- Wheel rim for a 20.3 kg field robot with four driven, steered wheels.
- Datum: wheel axis z, pointing outward; z = 0 at the tyre's middle.
- Tyre: 180 x 56 mm with foam insert, glued on. Its seat is 124 mm in diameter and 50 mm wide, and its beads sit against shoulders of 130 mm diameter.
- Hub: a 17 mm hexagon from z = 14 to z = 21, then an M8 thread with a 16 mm washer and a locknut. The washer seats at z = 25.
- Keep free: the steering knuckle and its arm fill a 50 mm radius inside the wheel, up to z = 13.
- Loads: 50 N standing, 340 N when it hits a stone, 6 N m in braking.
- Mud, water and sun. Four needed a year.

The tyre fixes the outside and the hexagon the middle; between them the rim must leave a deep hollow for the steering. So the disc lies near the outer face and the barrel reaches back over the knuckle.

Four rims a year suit sintered PA12, which forms the hollow, the hexagon and the ribs in one go. The barrel is 3 mm thick, with an inner radius of 59 mm, and has a 2 mm flange at each edge for the beads.

The hexagon's pocket is 17.3 mm across flats and 6 mm deep. At 6 N m its flanks see about 21 MPa, which PA12 bears. In front of it a 4 mm web is clamped by the nut. The boss leaves about 5 mm of plastic outside the hexagon's corners.

The disc is 4 mm thick. Five ribs behind it, 3 mm wide, stiffen it between five 12 mm holes. Boss and ribs start at z = 15, so they clear the knuckle by 2 mm.

The model, in build123d:

```python
"""Rim."""

import functools
from build123d import *

TRACK = 314
WHEEL_W = 56
RIM_D = 130
RIM_HOLES, RIM_HOLE_D, RIM_HOLE_R = 5, 12, 40
KINGPIN_Y = 125
KNUCKLE_Y = (21, 45)
HUB_HEX, HUB_Y, RIM_WEB = 17, (KNUCKLE_Y[1], 53, 68), 4  # the 17 mm hexagon of large model cars
UP = (Align.CENTER, Align.CENTER, Align.MIN)
piece = functools.cache


def half_section(points):
    """The half section of a round piece about Z, from (diameter, z) pairs."""
    return Face(Wire.make_polygon([(d / 2, 0, z) for d, z in points]))


WHEEL_Y = TRACK / 2 - KINGPIN_Y


@piece
def make_rim():
    """About Z, which points outward; z = 0 is the wheel's middle."""
    half, seat, hub = WHEEL_W / 2, RIM_D - 6, HUB_Y[1] - WHEEL_Y
    with BuildPart() as rim:
        revolve(half_section([(8.4, hub), (8.4, hub + RIM_WEB), (26, hub + RIM_WEB), (32, half - 4), (seat - 10, half - 5), (seat - 6, half - 1), (RIM_D, half - 1), (RIM_D, half - 3), (seat, half - 3),
                              (seat, 3 - half), (RIM_D, 3 - half), (RIM_D, 1 - half), (seat - 6, 1 - half), (seat - 6, half - 9), (34, half - 8), (30, hub - 6), (8.4, hub - 6)]), Axis.Z)
        with BuildSketch(Plane.XY.offset(hub)):
            RegularPolygon((HUB_HEX + 0.3) / 2, 6, major_radius=False)
        extrude(amount=-8, mode=Mode.SUBTRACT)
        with Locations((0, 0, hub - 6)), PolarLocations((seat + 24) / 4, RIM_HOLES, 180 / RIM_HOLES):
            Box((seat - 32) / 2, 3, half - hub, align=UP)  # ribs
        with Locations((0, 0, half - 5)), PolarLocations((seat + 24) / 4, RIM_HOLES, 180 / RIM_HOLES):
            Box((seat - 36) / 2, 4, 2.5, align=UP)  # spokes in relief
        with PolarLocations(RIM_HOLE_R, RIM_HOLES):
            Cylinder(RIM_HOLE_D / 2, WHEEL_W, mode=Mode.SUBTRACT)
    return rim.part


result = make_rim()
```
